This cover keeps spray, rain and hose water off the electronics of a crop-spraying drone and carries its two satellite antennas. Heights are from the plane of the arms' axes, positions from the body's centre, tail toward -y.

- It meets a lower shell at the arms' plane. That rim has twelve sides: 300 across the six arm faces, 304 across the six between. Foam tape seals the joint.
- Six 30 mm arm tubes leave every 60 degrees from +x, each in a rubber ring about 43 mm across. The cover must lift off with the arms in place.
- It rests on a plate whose top is at 22, over M3 posts at (±106.3, ±74).
- Antennas on M8 studs at (±48, 60), with a clear view of the sky.
- The tallest thing inside is a box of 47 x 34, centred at (0, 18), its top at 48.
- Full sun and pesticides; 300 a year.

A large, thin cover at 300 a year suits vacuum forming over one raised tool; an injection mould of this size would never pay. I use ASA because it stands sunlight, with a 2 mm wall and 3 degrees of draft on the sides.

Since the seam lies at the arms' axes, each 42 mm arm opening is a half circle in this piece. It lifts straight off and presses the rubber rings when it goes back.

The deck is 28 mm high. At the four posts it dips in conical recesses until its underside meets the plate at 22, so the screws clamp plastic against metal and don't bend the deck. A dome rises to 61 in the middle, which leaves 11 mm over the box and puts the antennas on top of everything. Their holes are 8.2 mm. Trimming and jig drilling follow the forming.

The model, in CadQuery:

```python
"""Canopy."""

from math import cos, radians, sin, tan
import cadquery as cq

ARM_Z = 450
AZIMUTHS = (0, 60, 120, 180, 240, 300)
M3_CLEAR = 3.4
SHELL_ARM_FLAT, SHELL_SIDE_FLAT, SHELL_CORNER = 150, 152, 12
SHELL_WALL = 2
SHELL_DRAFT = 3
SHELL_EDGE = 4.5
DECK_H = 28
ARM_HOLE = 42
FACET_LOW, FACET_R = 14, 141
RAMP = ((60, 44, 44, 70), (143, 28.5, 24, 36))  # x, top, half width at the top and at the foot
DOME_FOOT = ((0, -144), (42, -131), (79, -92), (97, -30), (97, 30), (80, 92), (45, 128), (0, 140))
DOME_CREASE = ((0, -134), (36, -119), (76, -76), (93, -20), (91, 35), (73, 90), (41, 121), (0, 131))
DOME_CREASE_Z, DOME_H = 52, 61
DOME_CROWN = ((57, 0.92), (DOME_H, 0.78))  # height, share of the crease's outline
DOME_PEAK_Y = 50
DIMPLE_D, DIMPLE_FLARE = 10, 3
PANEL_HOLE = 8.2
PUCKS = ((-48, 60), (48, 60))
PLATE_T = 2
PLATE_ARM_FLAT = 143
BODY_H = 40
FLOOR_Z = ARM_Z - BODY_H / 2
SKID_X = 275
FOAM_D = 28
SKID_Z = FOAM_D / 2
LEG_Y = 58
SPLAY = 23
SOCKET_HOLES = ((-15, -10), (7, -16), (7, 16), (-15, 10))


def leg_x(z):
    return SKID_X - (z - SKID_Z) * tan(radians(SPLAY))


LEG_TOP_Z = FLOOR_Z - PLATE_T
LEGS = ((1, -1), (1, 1), (-1, -1), (-1, 1))
SOCKET_BOLTS = [(sx * (leg_x(LEG_TOP_Z) + x), sy * (LEG_Y + y)) for sx, sy in LEGS for x, y in SOCKET_HOLES]
OUTER_POSTS = SOCKET_BOLTS[2::4]


def on_arms(points):
    """Points given in one arm's frame, repeated for all six."""
    return [(x * cos(radians(a)) - y * sin(radians(a)), x * sin(radians(a)) + y * cos(radians(a))) for a in AZIMUTHS for x, y in points]


def mirrored(half):
    return [*half, *((-u, v) for u, v in reversed(half) if u)]


def twelve_sides(arm_flat, side_flat, corner):
    half = (side_flat - arm_flat * cos(radians(30))) / sin(radians(30))
    points = on_arms([(arm_flat, -half), (arm_flat, half)])
    return cq.Sketch().polygon([*points, points[0]]).vertices().fillet(corner).reset()


def shell_band(height, inset):
    """The canopy's twelve-sided wall, standing on the seam."""
    return (
        cq.Workplane("XY")
        .placeSketch(twelve_sides(SHELL_ARM_FLAT - inset, SHELL_SIDE_FLAT - inset, SHELL_CORNER - inset))
        .extrude(height - inset, taper=SHELL_DRAFT)
        .faces(">Z")
        .edges()
        .fillet(SHELL_EDGE - inset)
    )


def dimple(x, y, floor, top, inset):
    """A screw recess, as a cone that opens upward."""
    d = DIMPLE_D + inset
    height = top + 1 - floor + inset
    end_d = d + 2 * DIMPLE_FLARE * height / (top - floor)
    return cq.Solid.makeCone(d / 2, end_d / 2, height, cq.Vector(x, y, floor - inset), cq.Vector(0, 0, 1))


def ramp_outline(x, top, half, foot, inset):
    points = mirrored([(foot - inset / 3, DECK_H - 6 - inset), (half - inset / 3, top - inset)])
    return cq.Wire.makePolygon([cq.Vector(x, y, z) for y, z in points], close=True)


def dome_outline(half, z, inset, share=1):
    points = [cq.Vector(x * share, DOME_PEAK_Y + (y - DOME_PEAK_Y) * share, 0) for x, y in mirrored(half)]
    points = [p - p.normalized() * inset + cq.Vector(0, 0, z) for p in points]
    return cq.Wire.assembleEdges([cq.Edge.makeSpline(points, periodic=True, parameters=list(range(len(points) + 1)))])


def canopy_body(inset=0):
    """The canopy as a solid: its outside, or with inset its inside."""
    body = shell_band(DECK_H, inset)

    facet = cq.Workplane("XZ").polyline(
        [(SHELL_SIDE_FLAT + 2, FACET_LOW - 3), (FACET_R - 2, DECK_H + 3), (SHELL_SIDE_FLAT + 20, DECK_H + 20)]
    ).close()
    if inset:
        facet = facet.offset2D(inset, "intersection")
    facet = facet.extrude(SHELL_SIDE_FLAT / 2, both=True)
    for azimuth in (30, 150, 210, 330):
        body = body.cut(facet.rotate((0, 0, 0), (0, 0, 1), azimuth))

    for side in (-1, 1):
        outlines = [ramp_outline(side * x, top, half, foot, inset) for x, top, half, foot in RAMP]
        body = body.union(cq.Solid.makeLoft(outlines, True))

    crease = dome_outline(DOME_CREASE, DOME_CREASE_Z - inset / 2, inset)
    foot = dome_outline(DOME_FOOT, DECK_H - SHELL_WALL - inset / 4, inset)
    crown = [dome_outline(DOME_CREASE, z - inset, inset / 2, share) for z, share in DOME_CROWN]
    body = body.union(cq.Solid.makeLoft([foot, crease], True))
    body = body.union(cq.Solid.makeLoft([crease, *crown]))

    for x, y in OUTER_POSTS:
        body = body.cut(dimple(x, y, BODY_H / 2 + PLATE_T + SHELL_WALL, DECK_H, inset))
    return body


canopy = canopy_body().cut(canopy_body(SHELL_WALL))

arm_hole = (
    cq.Workplane("YZ", origin=(PLATE_ARM_FLAT - 3, 0, 0))
    .circle(ARM_HOLE / 2)
    .extrude(SHELL_ARM_FLAT + 5 - (PLATE_ARM_FLAT - 3))
)
for a in AZIMUTHS:
    canopy = canopy.cut(arm_hole.rotate((0, 0, 0), (0, 0, 1), a))

canopy = canopy.cut(cq.Workplane("XY").pushPoints(OUTER_POSTS).circle(M3_CLEAR / 2).extrude(DOME_H))
canopy = canopy.cut(cq.Workplane("XY").pushPoints(PUCKS).circle(PANEL_HOLE / 2).extrude(DOME_H))

result = canopy
```
